Each of a multicopter's four arms ends in a vertical steel tube, 60 mm outside and 56 mm inside. On top sits a universal joint that carries four rotors. Design the piece between them; twelve a year. Depths are below the joint's pivot. The tube ends at 68 mm. The joint's yoke has a 99.9 mm round flange, seated at 52 mm, with a 36 mm bore and four M6 threads on a 74 mm circle. Around it a plastic stop ring, 116 to 140 mm across, stands at 49 mm on four M4 screws on a 128 mm circle. A rubber boot's 10 mm cuff grips a 144 mm rim. Power cables fill a 32 mm circle through the middle. Loads are 1.6 kN along the thrust, leaning up to 30°, and 40 N m of twist. Outdoors.

Everything here is round about one axis, so it is turned from 6061-T6 bar, then drilled and anodised.

A 55.6 mm spigot goes 60 mm down the tube, with 0.2 mm all round for epoxy. Eight M6 radial threads in two rows back up the glue. The 40 N m twist puts only about 180 N on each screw. The bore is 38 mm, which leaves the cables room and a wall of 8.8 mm, nearly one and a half thread diameters.

Above, a 144 mm disc has a straight rim 12 mm high, enough for the boot's cuff. A recess 100 mm across and 3 mm deep centres the yoke, so its screws only clamp. They pass up through four 6.6 mm holes. Four M4 threads take the stop ring. The disc's underside tapers beyond 92 mm diameter to save weight while keeping a flat for the screw heads.

CAD program (OpenSCAD, mm):

```openscad
// Arm head.

$fn = 192;
eps = 0.01;

ARM_D = 60;
ARM_WALL = 2;
ARM_BED = 0.2;  // epoxy round each end of an arm takes up the tube's tolerance of 0.25 on its diameter
RING_SCREW_R = 64;
RING_THREAD = 10;
HEAD_D = 144;
HEAD_UNDER = 68;
HEAD_EDGE = 62;
HEAD_FLAT_D = 92;
SPIGOT_L = 60;
HEAD_WAY = 38;
HEAD_SCREW_AT = [15, 45];  // from the arm's end
YOKE_D = 100;
YOKE_FACE = 52;
YOKE_PCD = 74;
REGISTER = 3;
HUB_BOTTOM = YOKE_FACE - REGISTER;
M4_PITCH = 0.7;
M4_TAP_DRILL = 3.3;
M6_CLEAR = 6.6;

SPIGOT_R = ARM_D / 2 - ARM_WALL - ARM_BED;
SPIGOT_END = -HEAD_UNDER - SPIGOT_L;

// Half section, as [radius, z].
HEAD_OUTSIDE = [
    [SPIGOT_R - 1, SPIGOT_END],
    [SPIGOT_R, SPIGOT_END + 2],
    [SPIGOT_R, -HEAD_UNDER],
    [HEAD_FLAT_D / 2, -HEAD_UNDER],
    [HEAD_D / 2, -HEAD_EDGE],
    [HEAD_D / 2, -HUB_BOTTOM - 1],
    [HEAD_D / 2 - 1, -HUB_BOTTOM]
];
HEAD_INSIDE = [
    [YOKE_D / 2 + 0.5, -HUB_BOTTOM],
    [YOKE_D / 2, -HUB_BOTTOM - 0.5],
    [YOKE_D / 2, -YOKE_FACE],
    [HEAD_WAY / 2, -YOKE_FACE],
    [HEAD_WAY / 2, SPIGOT_END + 2],
    [HEAD_WAY / 2 + 2, SPIGOT_END]
];

// A hole downward from the origin.
module bore(d, depth) {
    translate([0, 0, -depth])
        cylinder(d = d, h = depth + eps);
}

// A blind tapped M4 hole, drilled three pitches deeper.
module tapped_m4(depth) {
    bore(4, depth);
    bore(M4_TAP_DRILL, depth + 3 * M4_PITCH);
}

module head() {
    difference() {
        rotate_extrude()
            polygon(concat(HEAD_OUTSIDE, HEAD_INSIDE));

        for (angle = [0 : 90 : 270]) rotate([0, 0, angle]) {
            // yoke screws
            translate([YOKE_PCD / 2, 0, -YOKE_FACE])
                bore(M6_CLEAR, HEAD_UNDER - YOKE_FACE + eps);

            // head screws
            for (down = HEAD_SCREW_AT)
                translate([ARM_D / 2, 0, -HEAD_UNDER - down])
                    rotate([0, 90, 0])
                        bore(6, ARM_D / 4);

            // ring screws
            translate([RING_SCREW_R, 0, -HUB_BOTTOM])
                tapped_m4(RING_THREAD);
        }
    }
}

head();
```
